This gear sits on the 3 mm steel shaft of a small brushless motor and drives the first reduction of a wing-flapping gearbox, 7:1. The driven wheel is hard-anodised aluminium with 77 teeth of module 0.5, 20 degree pressure angle and a profile shift of -0.4; its teeth are 4 mm wide, and its axis stands 22 mm from the motor's. The motor turns at about 14,000 rpm and gives up to 0.1 N m. The mesh runs open, in grease, in dry air. The shaft ends 4.5 mm beyond the wheel's near face. Yearly need: five.

A ratio of 7 against 77 teeth means 11 teeth, and so few would be undercut if cut plainly: at 20 degrees they need a shift of at least (17 - 11) / 17 = 0.35. I take +0.4, which matches the wheel's -0.4 and keeps the 22 mm centre distance. The shift also lifts the root to 4.65 mm, which leaves 0.8 mm of brass over the bore.

The load is 0.1 N m at 2.75 mm, or 36 N. On 4 mm of width at module 0.5, with a form factor of about 0.3, that is 60 MPa, which free-cutting brass bears. It is turned and reamed from bar, then hobbed.

The teeth are 4.5 mm wide, so they cover the wheel with 0.5 to spare and use the shaft to its end. There is no hub and no set screw: the 2.98 mm bore is pressed on, which keeps the pinion short and balanced.

The part in build123d (millimetres):

```python
"""Motor pinion."""

import math
from build123d import *

FAST_MODULE = 0.5
PINION_TEETH = 11
FAST_SHIFT = 0.4
BACKLASH = 0.04  # taken off the thickness of each tooth
PINION_FACE = 4.5
PINION_BORE = 2.98
UP = (Align.CENTER, Align.CENTER, Align.MIN)


def turned(point, angle):
    """A point of the plane, turned about the origin."""
    c, s = math.cos(math.radians(angle)), math.sin(math.radians(angle))
    return (point[0] * c - point[1] * s, point[0] * s + point[1] * c)


def gear_tip(module, teeth, shift):
    return module * (teeth + 2 + 2 * shift)


def gear_outline(module, teeth, shift):
    """Involute teeth of 20 degrees, the first on +x."""
    pressure = math.radians(20)
    pitch, tip = module * teeth / 2, gear_tip(module, teeth, shift) / 2
    base, root = pitch * math.cos(pressure), tip - 2.25 * module
    thickness = module * (math.pi / 2 + 2 * shift * math.tan(pressure)) - BACKLASH

    def half(r):
        angle = math.acos(min(1, base / r))
        return math.degrees(thickness / 2 / pitch + math.tan(pressure) - pressure - math.tan(angle) + angle)

    foot, step, edges = max(base, root), 360 / teeth, []
    for k in range(teeth):
        at = lambda r, side, more=0: turned((r, 0), k * step + side * half(r) + more)
        flank = (foot, (foot + tip) / 2, tip)
        edges += [Edge.make_three_point_arc(*[at(r, -1) for r in flank]), Edge.make_line(at(tip, -1), at(tip, 1)),
                  Edge.make_three_point_arc(*[at(r, 1) for r in flank[::-1]]), Edge.make_line(at(root, 1), at(root, -1, step))]
        if foot > root:
            edges += [Edge.make_line(at(foot, 1), at(root, 1)), Edge.make_line(at(root, -1, step), at(foot, -1, step))]
    return Face(Wire(edges))


with BuildPart() as pinion:
    extrude(gear_outline(FAST_MODULE, PINION_TEETH, FAST_SHIFT), amount=PINION_FACE, dir=(0, 0, 1))
    Cylinder(PINION_BORE / 2, PINION_FACE, align=UP, mode=Mode.SUBTRACT)

result = pinion.part
```
